- Carry a tilting camera in a drone's nose, on four soft dampers.
- Datum: the tilt axis at mid-width.
- Dampers: necks of 3 mm diameter, made for a plate 1.2 mm thick, underside 7.6 mm below the axis; at 11 mm each side, 14.1 mm aft, and 9.5 mm each side, 24.6 mm aft.
- The camera swings in a bay whose walls reach 10.2 mm each side. Both have 9 mm openings round the axis. The outer shell's inside is about 14.5 mm out. Keep 0.7 mm free for sway.
- Left: motor hub, 7 mm diameter with a flat 2.8 mm below the axis, end face 11.9 mm out, two M1.4 threads 2.3 mm fore and aft, thin lead from its centre.
- Right: a 1.48 mm steel pin with a 1.6 mm knurled end runs into a bearing 7.3 mm out.
- The camera's sides are 8.3 mm out. A lug on it, 7.7 to 10.3 mm right and 1.7 to 3.6 mm from the axis, has faces straight up and 40 degrees above straight ahead when level. It must be stopped just beyond 115 degrees down and 85 up. A 9 N push acts on the lens bezel's edge, 12 mm from the axis.
- The camera is put in complete, from above. 100,000 a year.

The bay's walls stand between camera and dampers, so the bracket goes round the outside: a U-shaped plate 1.2 mm thick with an ear on each side. The ears start 11.2 mm out, about 1 mm from the walls, which leaves the sway asked for. Each runs down to the plate in a sloping gusset.

The camera goes in from above. The left ear therefore has an open cradle, where the motor's hub drops onto its flat and can't turn, and a slot for the lead. Two screws hold it. On the right, the pin is pressed through a 1.46 mm hole. A boss gives the knurl enough plastic to bite, and a sleeve runs the hole on inward, which makes it about 4.8 mm long with its lead-in.

The stop block reaches in through the wall's opening and meets the lug 5 degrees beyond each end. It takes 9 × 12 / 2.6 ≈ 42 N, so it is solid. The pin answers the stop and the push with about 50 N at the bearing's outer face. A hole through the ear and boss alone is too short for that: the load acts 5 mm from the middle of 2 mm of full bore, which gives 50 / (1.48 × 2) + 6 × 50 × 5 / (1.48 × 2²) ≈ 270 MPa, and PC-ABS yields near 55 MPa. The hole therefore runs on inward to 8.7 mm from mid-width, in a sleeve 3 mm across that is joined to the stop block and passes 0.2 mm inside the lug. With 4.5 mm of bore and a lever of 3.7 mm, the pressure is 50 / (1.48 × 4.5) + 6 × 50 × 3.7 / (1.48 × 4.5²) ≈ 45 MPa. A stop face that slants back under the sleeve, to lie flat on the lug, would lock in the mould, so the front face stands upright but for its draft, 0.47 mm ahead of the axis. The lug's inner edge, 2.6 mm from the axis, meets it at 40 + 80 = 120 degrees down. Injection moulding in PC-ABS needs one slide a side, for the holes on the tilt axis.

CAD program (FreeCAD, mm):

```python
"""Gimbal bracket. The tilt axis runs along X at Y -55.6, Z 28; the nose points to -Y, and +X is left."""

import math

import FreeCAD as App
import Part
from FreeCAD import Vector

BAY_X, BAY_Y, BAY_R = 9, -42.5, 6  # the camera bay between the cheeks
CLEAR_D = 1.7
TILT_Y = -55.6
TILT_Z = 28
TILT_SCREW_R = 2.3
TILT_HUB_D, TILT_HUB_FLAT = 7, 2.8
PIN_D = 1.48
EAR_X, EAR_OUT, EAR_HALF, EAR_TOP = BAY_X + 2.2, {1: 13.0, -1: 12.5}, 4.6, 2.6
CRADLE_X, PIN_BOSS_X = EAR_X + 0.7, 13.6
BRACKET_Z, BRACKET_T = 20.4, 1.2
DAMPERS = [(11, -41.5), (9.5, -31)]
DAMPER_NECK = 3
STOP = [(1.2, 0), (3.6, 0), (3.5, -1), (2.7, -2.5), (1.3, -3.4), (-0.45, -3.6), (-0.5, -1.2)]  # y, z from the tilt axis; the front face is drafted to leave the mould downward, under the sleeve
STOP_X = 8.7
PIN_SLEEVE_D = 3  # the camera's lug passes 0.2 outside it


def block(x0, x1, y0, y1, z0, z1):
    return Part.makeBox(x1 - x0, y1 - y0, z1 - z0, Vector(x0, y0, z0))


def prism(corners, way):
    points = [Vector(*corner) for corner in corners]
    return Part.Face(Part.makePolygon(points + points[:1])).extrude(Vector(*way))


def mirrored(places):
    return [(side * x, y) for side in (1, -1) for x, y in places]


def along_x(y, z, x0, x1, d):
    return Part.makeCylinder(d / 2, abs(x1 - x0), Vector(x0, y, z), Vector(x1 - x0, 0, 0))


def stop_block():
    """The camera's lug meets it 5 degrees beyond both ends of the range; it is sized for 9 N on the bezel's edge."""
    return prism([(-EAR_X - 0.5, TILT_Y + y, TILT_Z + z) for y, z in STOP], (EAR_X + 0.5 - STOP_X, 0, 0))


def drafted(x0, x1, y0, y1):
    """An upright body on the bracket's plate, with its draft."""
    z0 = BRACKET_Z + BRACKET_T
    z1 = z0 + 12
    inset = 12 * math.tan(math.radians(0.7))
    front = prism([(x0, y0, z0), (x1, y0, z0), (x1 - inset, y0, z1), (x0 + inset, y0, z1)], (0, y1 - y0, 0))
    side = prism([(x0, y0, z0), (x0, y1, z0), (x0, y1 - inset, z1), (x0, y0 + inset, z1)], (x1 - x0, 0, 0))
    return front.common(side)


def bracket_holes(side):
    """Left: the tilt motor's screws. Right: the pivot pin, pressed in flush."""
    if side > 0:
        return [along_x(TILT_Y + way * TILT_SCREW_R, TILT_Z, CRADLE_X, EAR_X + 9, CLEAR_D) for way in (-1, 1)]
    return [
        along_x(TILT_Y, TILT_Z, 0.1 - STOP_X, -EAR_X - 9, PIN_D - 0.02),
        Part.makeCone(PIN_D / 2 - 0.1, PIN_D / 2 + 0.4, 0.5, Vector(0.45 - PIN_BOSS_X, TILT_Y, TILT_Z), Vector(-1, 0, 0)),
    ]


def cradle():
    """The tilt motor's hub drops into this pocket and rests on its flat; its lead drops into the slot."""
    half, top = TILT_HUB_D / 2 + 0.05, EAR_TOP + 0.1
    side = [(half, -TILT_HUB_FLAT), (half + 0.05, top - 1), (half + 0.45, top)]
    pocket = prism([(EAR_X - 1, TILT_Y + y, TILT_Z + z) for y, z in (*side, *((-y, z) for y, z in side[::-1]))], (3, 0, 0))
    pocket = pocket.common(prism([(x, TILT_Y - 6, TILT_Z + z) for x, z in ((EAR_X - 1, -4), (CRADLE_X, -4), (CRADLE_X, top - 1), (CRADLE_X + 0.4, top), (EAR_X - 1, top))], (0, 12, 0)))
    return [pocket, prism([(EAR_X, TILT_Y + y, TILT_Z + z) for y, z in ((-0.35, -2), (0.35, -2), (0.5, top), (-0.5, top))], (3, 0, 0))]


(x0, y0), (x1, y1) = DAMPERS
lobe, reach, top = DAMPER_NECK / 2 + 1.1, EAR_X - BAY_X + BAY_R, BRACKET_Z + BRACKET_T
half = [(PIN_BOSS_X, TILT_Y - EAR_HALF), (PIN_BOSS_X, y0), (x1 + lobe - 0.2, y0 + 5), (x1 + lobe - 0.2, y1), (x1 - lobe, y1), (x1 - lobe - 2.5, y1 - 3)]

bracket = prism([(x, y, BRACKET_Z) for x, y in (*half, *((-x, y) for x, y in half[::-1]))], (0, 0, BRACKET_T))
bay_end = BAY_Y - BAY_R + reach
bay = block(-EAR_X, EAR_X, bay_end - 40, bay_end, BRACKET_Z, top)
bay = bay.makeFillet(reach, [e for e in bay.Edges if e.BoundBox.ZLength > BRACKET_T / 2])
bracket = bracket.cut(bay)
bracket = bracket.fuse([Part.makeCylinder(lobe, BRACKET_T, Vector(x, y, BRACKET_Z)) for x, y in mirrored(DAMPERS[1:])]).removeSplitter()
bracket = bracket.cut([Part.makeCylinder(DAMPER_NECK / 2, BRACKET_T, Vector(x, y, BRACKET_Z)) for x, y in mirrored(DAMPERS)])

ear = prism([(-20, y, z) for y, z in ((TILT_Y - EAR_HALF, top), (y0 - 2.6, top), (y0 - 3.4, top + 1.6), (TILT_Y + EAR_HALF, TILT_Z + EAR_TOP), (TILT_Y - EAR_HALF + 0.1, TILT_Z + EAR_TOP))], (40, 0, 0))
ears = [ear.common(drafted(*sorted((side * EAR_X, side * EAR_OUT[side])), -70, -40)) for side in (-1, 1)]
bracket = bracket.fuse(ears).removeSplitter()

pin_boss = along_x(TILT_Y, TILT_Z, -EAR_X, -14, 3.6).fuse(block(-14, -EAR_X, TILT_Y - 1.9, TILT_Y + 1.9, BRACKET_Z, TILT_Z - 0.5)).removeSplitter()
pin_boss = pin_boss.common(drafted(-PIN_BOSS_X, -EAR_X - 0.2, TILT_Y - 1.85, TILT_Y + 1.85))
pin_sleeve = along_x(TILT_Y, TILT_Z, -STOP_X, -EAR_X - 0.5, PIN_SLEEVE_D)  # lengthens the pin's hole toward the bearing
bracket = bracket.fuse([stop_block(), pin_sleeve, pin_boss]).removeSplitter()
bracket = bracket.cut([*cradle(), *bracket_holes(1), *bracket_holes(-1)]).removeSplitter()

result = bracket
Part.show(result)
```
